A router's gantry beam needs a true seat for each of its two cross rails. The beam is a welded steel tube, 1781 long. Its front face is 250 high, but the corners are rounded, so only the middle 226 is flat. The rails' centre lines lie 90 above and 90 below the middle.

Each rail is 23 wide and 1810 long, overhanging equally at both ends, with M6 screws every 60 along its centre; the outermost are 870 from the middle. Bearing blocks, 48 wide, pass 5.5 above the seat.

The rails carry the head's weight, about 700 N together. Cutting can pull one rail off its seat with 1.5 kN. They must be straight and parallel although the tube isn't. The assembled beam can go on a mill. 120 pieces a year.

Welding bends the tube, so the seat has to be cut afterwards. I weld on a sawn S235 flat bar and mill seat and shoulder with the beam in one piece, both rails in the same holding.

The bar is 40 wide. From the rail's line it reaches 20 each way, inside the 23 mm of flat left before the tube's corner. It runs the tube's full 1781 mm, so the rail overhangs by only 14.5 at each end.

A shoulder 8.5 wide and 4 high runs along the lower edge, 11.5 from the centre line. The rail stands on it, so the shoulder sets its height and carries the head's weight, and the screws only clamp. At 4 high it clears the blocks by 1.5. The 12 mm under the rail takes thirty M6 threads without reaching into the tube. The milled faces stay bare.

The model, in CadQuery:

```python
"""Beam pad. A cross rail stands on its shoulder.

Its origin is on the tube's face, behind the middle of the rail's centre line; y points down, and z away from the tube."""

import cadquery as cq

HALF_W = 855
GUIDE = {25: dict(w=23, top=40)}
RAIL_PITCH = 60
PAD_T = 12
PAD_SHOULDER = 4
GRIND_STOCK = 0.5
UPRIGHT_Y = HALF_W + PAD_T + GUIDE[25]["top"]
BEAM_PLATE_T = 15 - GRIND_STOCK
SHIM_T = 2
BEAM_L = 2 * (UPRIGHT_Y - SHIM_T - BEAM_PLATE_T)
BEAM_RAIL_HOLES = 30
BEAM_PAD_W = 40


def shouldered(length, width, thickness, shoulder):
    """A pad with a rib between the two y of shoulder."""
    y0, y1 = shoulder
    rib = cq.Workplane("XY", origin=(0, y0, thickness)).box(
        length, y1 - y0, PAD_SHOULDER, centered=(True, False, False)
    )
    return (
        cq.Workplane("XY")
        .box(length, width, thickness, centered=(True, True, False))
        .union(rib)
    )


BEAM_SHOULDER = (GUIDE[25]["w"] / 2, BEAM_PAD_W / 2)

result = (
    shouldered(BEAM_L, BEAM_PAD_W, PAD_T, BEAM_SHOULDER)
    .copyWorkplane(cq.Workplane("XY", origin=(0, 0, PAD_T)))
    .rarray(RAIL_PITCH, 1, BEAM_RAIL_HOLES, 1)
    .hole(6)
)
```
